Top half of the barrel of a kerosene heater. It guides cooling air round the combustion chamber and comes off for service.

Datum: barrel axis; x from mid-length, outlet negative.

- Length 1,520 mm; inner radius 302 mm, where the internal parts bear.
- Lower half: flanges 0.3 mm below the axis plane, reaching 322 mm from the centre. Clip nuts for ST4.8 screws fill a 0.6 mm gap at ±314 mm, six a side, x = −712.5 and every 285 mm.
- ST4.8 screws along the top at x = −748, −12 and 445.
- A chamber foot at x = −570, on a 6 mm shoulder screw, slides 6 mm toward the outlet when hot.
- The fan guard's loop, 57 mm wide in 5 mm wire, pokes out on top at x = 742.
- Cage tubes stand 329 mm either side of the centre.
- About 210 °C near the outlet; damp and dust.
- 3,000 a year.

A half cylinder of constant section can be cut flat with all its holes, folded along both edges and then rolled. I choose 1 mm DC01. At 210 °C ordinary powder coat would fail, so it gets silicone stove paint inside and out.

Each edge becomes a flange 0.3 mm above the axis plane, with 5.5 mm holes over the clip nuts. Its rim turns down 10 mm, which stiffens the long edge and covers the nuts. The rim ends 327.5 mm from the centre, 1.5 mm inside the cage tubes.

A flat remains beside each flange where the rolls can't reach. A 1.5 mm slit at x = 320 parts each flange into 1,080 and 440 mm for folding, and the corners are cut off.

The sliding foot gets a slot of 14.5 × 6.5 mm, set 3 mm toward the outlet, so the screw can travel 7 mm that way. A 58 × 6 mm slot takes the guard's loop.

The part in CadQuery (millimetres):

```python
"""Upper shell."""

from math import cos, radians, sin, sqrt, tan
import cadquery as cq

THIN = 1
CLEAR = 5.5
BARREL_R = 303
BARREL_L = 1520
BORE_R = BARREL_R - THIN
SEAM_Y = 314
SEAM_GAP = 0.6
UPPER_Y = 327.5
SEAM_LIP = 10
LIP_A = 3
SEAM_BEND = 2
SEAM_FLAT_A, SEAM_SPLIT_X = 87, 320  # the rolls leave a flat beside each flange, and a slit parts it into lengths that the brake takes
SEAM_X = [-712.5 + 285 * k for k in range(6)]
CONE_SCREW_X = -748
STANDOFF_X = (-570, -12)
RING_SCREW_X = 445
SLIDE_SLOT = (14.5, 6.5)
SLIDE_SHIFT = -3
STANDOFF_W = 32
GUARD_X = 742
WIRE = 5
LOOP_W = 52


def tangent(r, angle):
    """(y, z) where a line touches a circle at an angle from its top."""
    a = radians(angle)
    return r * sin(a), r * cos(a)


def tangent_at(r, angle, z):
    return (r - z * cos(radians(angle))) / sin(radians(angle)), z


CROWN_R = sqrt(BORE_R**2 - (STANDOFF_W / 2) ** 2)
TOP_SCREWS = [(x, 0) for x in (CONE_SCREW_X, STANDOFF_X[1], RING_SCREW_X)]
SEAM_HOLES = [(x, y) for x in SEAM_X for y in (-SEAM_Y, SEAM_Y)]
GUARD_SLOT = (WIRE + 1, LOOP_W + WIRE + 1)


def seam_side(d):
    """One face of the sheet from the barrel to the lip's end, d outward from mid-thickness."""
    r, z = BARREL_R - THIN / 2, (SEAM_GAP + THIN) / 2
    a, y = radians(LIP_A), UPPER_Y - THIN
    return [
        tangent(r + d, SEAM_FLAT_A),
        tangent_at(r + d, SEAM_FLAT_A, z + d),
        (y - d * tan(a) + d / cos(a), z + d),
        (y + SEAM_LIP * tan(a) + d * cos(a), z - SEAM_LIP + d * sin(a)),
    ]


def at_bend(edge):
    return 0 < edge.Center().z < SEAM_GAP / 2 + 1.5 * THIN


def inside_bend(edge):
    return BARREL_R < abs(edge.Center().y) < UPPER_Y - THIN


outer, inner = seam_side(THIN / 2), seam_side(-THIN / 2)

# Half of the barrel with its two seam flanges
shell = (
    cq.Workplane("YZ")
    .moveTo(-outer[0][0], outer[0][1])
    .threePointArc((0, BARREL_R), outer[0])
    .polyline(outer[1:] + inner[::-1], includeCurrent=True)
    .threePointArc((0, BORE_R), (-inner[0][0], inner[0][1]))
    .polyline([(-y, z) for y, z in inner[1:] + outer[:0:-1]], includeCurrent=True)
    .close()
    .extrude(BARREL_L / 2, both=True)
)
shell = shell.edges("|X").filter(lambda e: at_bend(e) and inside_bend(e)).fillet(SEAM_BEND)
shell = shell.edges("|X").filter(lambda e: at_bend(e) and not inside_bend(e)).fillet(SEAM_BEND + THIN)

# the flanges' corners are cut off
corners = cq.Workplane("XY").rarray(BARREL_L, 2 * UPPER_Y + 2, 2, 2)
shell = shell.cut(corners.polygon(4, 30 * sqrt(2)).extrude(20, both=True))
shell = shell.cut(corners.rect(44, 11).extrude(20, both=True))

slit = cq.Workplane("XY", origin=(SEAM_SPLIT_X, 0, 0))
shell = shell.cut(slit.box(1.5 * THIN, 3 * UPPER_Y, 2 * (SEAM_BEND + 2 * THIN)))
shell = shell.cut(slit.rarray(1, 2 * UPPER_Y, 1, 2).box(1.5 * THIN, SEAM_LIP, 3 * SEAM_LIP))

shell = shell.cut(cq.Workplane("XY").pushPoints(SEAM_HOLES).circle(CLEAR / 2).extrude(4, both=True))
shell = shell.cut(
    cq.Workplane("XY", origin=(STANDOFF_X[0] + SLIDE_SHIFT, 0, CROWN_R)).slot2D(*SLIDE_SLOT).extrude(5)
)

top = cq.Workplane("XY", origin=(0, 0, BARREL_R))
shell = shell.cut(top.pushPoints(TOP_SCREWS).circle(CLEAR / 2).extrude(4, both=True))
shell = shell.cut(top.center(GUARD_X, 0).box(*GUARD_SLOT, 10))

result = shell
```
